These bars do the crushing: four on a rotor at 530 rpm, striking limestone and concrete that contains reinforcement and the odd digger tooth. They wear, and are changed on site with a 400 kg hoist.

Datum: the rotor's axis, its mid-length, and a radial plane. The tips run on a 1250 mm circle, between liners 1420 mm apart. Behind, a seat 50 mm from the plane reaches from radius 320 to 525. Its rib is 16 mm high, at radius 428-492 at the root and 436-484 at the tip; the bar must hang on the inner flank. In front, wedges press 50 mm ahead of the plane, at radius 338-448. The slots' floor is at radius 300, and the discs' rims are at 520. Stop plates at 680 to 696 mm from mid-length reach to 18 mm behind the plane; the bar must lift out past them.

Allow 100 kN at the tip. 400 a year, plus spares.

The bar must resist wear without shattering on iron. High-chrome iron wears longer but is brittle, so I use 34CrNiMo6, sand-cast and hardened to about 52 HRC.

It is 100 x 320 x 1400 mm, about 330 kg. The groove lies at mid-height, so the bar can be turned end for end to use a second edge. It is 20 mm deep over a 16 mm rib, and only its inner flank carries: 330 x 0.463 x 55.5² = 470 kN on 16 x 1354 mm is 22 MPa.

The tip stands 98 mm beyond the seat. If only 100 mm of length took the 100 kN, bending there would be 59 MPa.

End rebates, 35 mm deep, clear the stop plates by 3 mm and run the full height, so the bar, once off the rib, lifts straight out. Two 25 mm lifting holes in each end lie inside the discs' rims, where nothing wears.

Sides and ends keep 1.5° of draft. Back, groove and rebates are milled before hardening; the back is then ground flat.

The part in CadQuery (millimetres):

```python
"""Blow bar. Turned end for end, it gives a second edge. With its wedges out it leans on the backing bar, and is hoisted past the end stops."""

import cadquery as cq

TIP_R = 625
ROTOR_L = 1400
BAR_T, BAR_H, BAR_TOP = 100, 320, 623
BAR_MID = BAR_TOP - BAR_H / 2
GROOVE_DEEP, GROOVE_MOUTH, GROOVE_FLOOR, GROOVE_ROOT = 20, 70, 50, 6
BODY_L = 1360
STOP_T = 16
BAR_DRAFT, BAR_REBATE, BAR_PLAY = 1.5, 35, 3  # an end stop lies in a rebate at each end, with this play
SLING_D, SLING_DEEP = 25, 60  # the pins of the lifting tongs go into the bar's ends
SLING_HOLES = [(16, BAR_MID + v) for v in (-35, 35)]  # either way up they lie inside the discs' rims, where the bar doesn't wear


def key_rib():
    """The groove in a blow bar's back, from the inside outward."""
    face = -BAR_T / 2
    deep = face + GROOVE_DEEP
    return [
        (face, BAR_MID - GROOVE_MOUTH / 2),
        (deep, BAR_MID - GROOVE_FLOOR / 2),
        (deep, BAR_MID + GROOVE_FLOOR / 2),
        (face, BAR_MID + GROOVE_MOUTH / 2),
    ]


def bar_casting():
    """Parted at the striking face."""
    return (
        cq.Workplane("ZY", origin=(BAR_T / 2, BAR_MID, 0))
        .rect(ROTOR_L, BAR_H)
        .extrude(BAR_T, taper=BAR_DRAFT)
    )


groove = (
    cq.Workplane("XY")
    .polyline(key_rib())
    .close()
    .extrude(ROTOR_L / 2, both=True)
    .edges("|Z and >X")
    .fillet(GROOVE_ROOT)
)

rebate_start = BODY_L / 2 - BAR_PLAY
rebates = (
    cq.Workplane("XY", origin=(-BAR_T, 0, rebate_start))
    .box(BAR_T / 2 + BAR_REBATE, TIP_R, ROTOR_L / 2 + STOP_T - rebate_start, centered=False)
    .edges("|Y and >X and <Z")
    .fillet(GROOVE_ROOT)
    .mirror("XY", union=True)
)

sling_holes = (
    cq.Workplane("XY", origin=(0, 0, ROTOR_L / 2 - SLING_DEEP))
    .pushPoints(SLING_HOLES)
    .circle(SLING_D / 2)
    .extrude(SLING_DEEP)
    .mirror("XY", union=True)
)

result = bar_casting().cut(groove).cut(rebates).cut(sling_holes)
```
